The hardest-worked small gear in a steering servo drives the output wheel. Heights are in mm from the top of the gear below, on which it rests.
- It turns freely on a fixed, hardened 2.00 mm pin, in grease, at up to about 180 rpm. A bush above limits it at 8.1.
- It drives a brass wheel: 27 teeth, module 0.6, 20° pressure angle, axis 11.2 away, from 0.1 to 5.1. The ratio is 2.7 to 1.
- It is driven by a steel wheel of 37 teeth, module 0.4, 15.2 across, that is fixed to it between 5.6 and 7.8. The wheel's hole may take any shape that can be broached.
- Stall load: 0.67 N·m, or 222 N at the output wheel's teeth.
- 100,000 a year.

The ratio and the 27-tooth wheel call for ten teeth. At 20° so few would be undercut, so the profile is shifted out by 0.4 of the module. The root circle is then 4.98 mm, which leaves nearly 1.5 mm of steel round the 2.02 mm bore.

Cut in one piece with its 15.2 mm wheel, the pinion would give the hob no way out: only 0.5 mm separates that wheel from the output wheel. So the teeth are hobbed along the full 7.9 mm. Over the last 2.3 mm they are turned down to 6.6 mm, and the wheel, broached to the same tooth form, is pressed on there. The 0.67 N·m passes by form and not by friction.

16MnCr5 is case-hardened for the tooth flanks and the bore, which is then ground to run on the pin with 0.02 mm of play. The length leaves 0.2 mm of end play under the bush.

The model, in build123d:

```python
"""Pinion 3, drawn upside down: Z = 0 is its top end, 7.9 above the gear below, and Z runs down toward that gear."""

import math
from build123d import *

GEAR_PLAY = 0.02
LAST_CENTRES, FIRST_CENTRES = 11.2, 9.15
MESH_1 = (0.3, 9, 52, FIRST_CENTRES)
MESH_2 = (0.3, 11, 50, FIRST_CENTRES)
MESH_3 = (0.4, 9, 37, FIRST_CENTRES)
MESH_4 = (0.6, 10, 27, LAST_CENTRES)
PRESSURE_ANGLE, SHIFT = 20, 0.4  # the pinions are shifted out, and each wheel in as far as its centres ask
BACKLASH = 0.015  # off each pinion and the output wheel; with the play of bores and bearings the output is free by 0.9 degrees
WHEEL_BACKLASH = {MESH_1: 0.04, MESH_2: 0.04, MESH_3: 0.03}  # off wheels 1 to 3, as room for their moulded centres
TOOTH_BREAK, TOPPING = 0.1, 0.05  # the pinions' tips are turned down by that part of the module, for a land
FLOOR = 24.2
MIDDLE_PIN_D = 2
BUSH_L = 2.3
BUSH_FLANGE_T = 0.3
DECK_BUSH_Z = FLOOR + BUSH_FLANGE_T - BUSH_L
STACK_TOP = 36
PINION_1_Z = DECK_BUSH_Z + BUSH_L
PINION_1_L = 3.6
PINION_3_Z, SEAT_3_D = PINION_1_Z + PINION_1_L, 6.6
WHEEL_3_Z = 33.7
UP = (0, 0, 1)


def polar(r, degrees):
    return r * math.cos(math.radians(degrees)), r * math.sin(math.radians(degrees))


def involute(angle):
    return math.tan(angle) - angle


def tip_d(module, teeth, shift):
    return module * (teeth + 2 + 2 * shift)


def pinion_of(mesh):
    return mesh[0], mesh[1], SHIFT


def wheel_of(mesh):
    module, pinion_teeth, teeth, centres = mesh
    pressure, half_sum = math.radians(PRESSURE_ANGLE), (pinion_teeth + teeth) / 2
    working = math.acos(module * half_sum * math.cos(pressure) / centres)
    return module, teeth, round((involute(working) - involute(pressure)) * half_sum / math.tan(pressure) - SHIFT, 3)


def backlash_of(*gear):
    return {wheel_of(mesh): backlash for mesh, backlash in WHEEL_BACKLASH.items()}.get(gear, BACKLASH)


def half_tooth(module, teeth, shift, r):
    """Half the angle that an involute tooth fills at radius r."""
    pressure = math.radians(PRESSURE_ANGLE)
    pitch_r = module * teeth / 2
    roll = math.acos(min(1, pitch_r * math.cos(pressure) / r))
    thickness = module * (math.pi / 2 + 2 * shift * math.tan(pressure)) - backlash_of(module, teeth, shift)
    return math.degrees(thickness / (2 * pitch_r) + involute(pressure) - involute(roll))


def toothed(pitch_line, teeth):
    """The face inside the line of one pitch, patterned all round."""
    with BuildSketch() as outline:
        make_face([edge.rotate(Axis.Z, k * 360 / teeth) for k in range(teeth) for edge in pitch_line.edges()])
    return outline.sketch


def gear_outline(module, teeth, shift):
    """Involute teeth with round roots, the first one on +X."""
    tip = tip_d(module, teeth, shift) / 2
    root = tip - 2.25 * module
    foot = max(module * teeth / 2 * math.cos(math.radians(PRESSURE_ANGLE)), root + 0.4 * module)
    heights = (0, 0.15, 0.4, 0.7, 1) if shift == SHIFT else (0, 0.5, 1)  # a pinion's flank takes two arcs
    flank = [(r, half_tooth(module, teeth, shift, r)) for r in (foot + part * (tip - foot) for part in heights)]
    rising, falling = ([polar(r, side * half) for r, half in flank] for side in (-1, 1))
    with BuildLine() as tooth:
        for n in range(0, len(flank) - 1, 2):
            ThreePointArc(*rising[n:n + 3])
            ThreePointArc(*falling[n:n + 3])
        ThreePointArc(rising[-1], (tip, 0), falling[-1])
        ThreePointArc(falling[0], polar(root, 180 / teeth), polar(foot, 360 / teeth - flank[0][1]))
    return toothed(tooth, teeth)


def turned(*points):
    """The half section (radius, height) of a round piece."""
    with BuildSketch(Plane.XZ) as half:
        with BuildLine():
            Polyline(*points, close=True)
        make_face()
    return half.sketch


def pinion_profile(mesh, length, seat_d=None, seat_l=0):
    """A pinion's blank from its lower end upward: (diameter, height). The wheel's seat is at the lower end."""
    tip, edge = tip_d(*pinion_of(mesh)) - 2 * TOPPING * mesh[0], TOOTH_BREAK
    start = [(seat_d - 2 * edge, 0), (seat_d, 2 * edge), (seat_d, seat_l), (tip, seat_l)] if seat_d else [(tip - 2 * edge, 0), (tip, edge)]
    return start + [(tip, length)]


def pinion(mesh, bore, length, seat_d=None, seat_l=0):
    with BuildPart() as part:
        extrude(gear_outline(*pinion_of(mesh)), length, dir=UP)
        blank = [(d / 2, z) for d, z in pinion_profile(mesh, length, seat_d, seat_l)]
        r, edge = bore / 2, TOOTH_BREAK
        revolve(turned(*blank, (r + edge, length), (r, length - edge), (r, edge), (r + edge, 0)), Axis.Z, mode=Mode.INTERSECT)
    return part.part


PINION_3 = (MESH_4, MIDDLE_PIN_D + GEAR_PLAY, STACK_TOP - PINION_3_Z, SEAT_3_D, STACK_TOP - WHEEL_3_Z)

result = pinion(*PINION_3)
```
